A small motor needs a disc magnet on its rear shaft, so that a sensor can read the shaft's angle. You design the piece that holds the magnet.

The shaft drops from 4 to 3 mm at a step, which is the datum; the thin end is 2.7 long. The motor's rear face lies 0.2 in front of the step. The magnet is 8 across and 2.5 thick, magnetised across its diameter. The sensor board's near face is at 5.8, and the magnet should come as close to it as is safe. A fixed plastic tray surrounds the piece up to 1.0, with a 10.8 hole.

Speed is 3,000 rpm, with frequent reversals but no outside load. An off-centre magnet shows up directly as angle error, and magnetic material near it would bend the field. 1,500 a year.

Brass C360 leaves the field alone and turns easily. The magnet's pocket and the shaft bore are cut in one chucking, so the magnet runs true to the shaft.

The hub is 5.3 long and rests against the shaft's step, which sets its height without a gauge. The magnet lies flush with the end, 0.5 from the board.

The bore is 3.03 and the pocket 8.05, each with a thin gap for adhesive. Neither joint carries more than the inertia of hub and magnet, so a set screw, which would push the hub off centre, isn't needed. The bore is 2.8 deep, so the 2.7 shaft end stops 0.1 short of the magnet and cannot lift it.

An outside of 10 leaves about 1 mm of wall round the magnet and 0.4 of air inside the tray. The bore and pocket have 0.3 chamfers to lead the parts in.

The part in build123d (millimetres):

```python
"""Magnet hub."""

from build123d import *

EDGE_BREAK = 0.3
HUB_D, HUB_L, HUB_BORE = 10, 5.3, 3.03  # bonded to the shaft
MAGNET_T = 2.5
MAGNET_POCKET_D = 8.05
UP = (Align.CENTER, Align.CENTER, Align.MIN)


def rim(part, d, z):
    """The circular edges of that diameter at that height."""
    return [e for e in part.edges().filter_by(GeomType.CIRCLE) if abs(2 * e.radius - d) < 1e-4 and abs(e.arc_center.Z - z) < 1e-4 and abs(e.normal().Z) > 0.99]


with BuildPart() as hub:
    Cylinder(HUB_D / 2, HUB_L, align=UP)
    with Locations((0, 0, HUB_L)):
        CounterBoreHole(HUB_BORE / 2, MAGNET_POCKET_D / 2, MAGNET_T)
    chamfer(rim(hub, HUB_BORE, 0) + rim(hub, MAGNET_POCKET_D, HUB_L), EDGE_BREAK)

result = hub.part
```
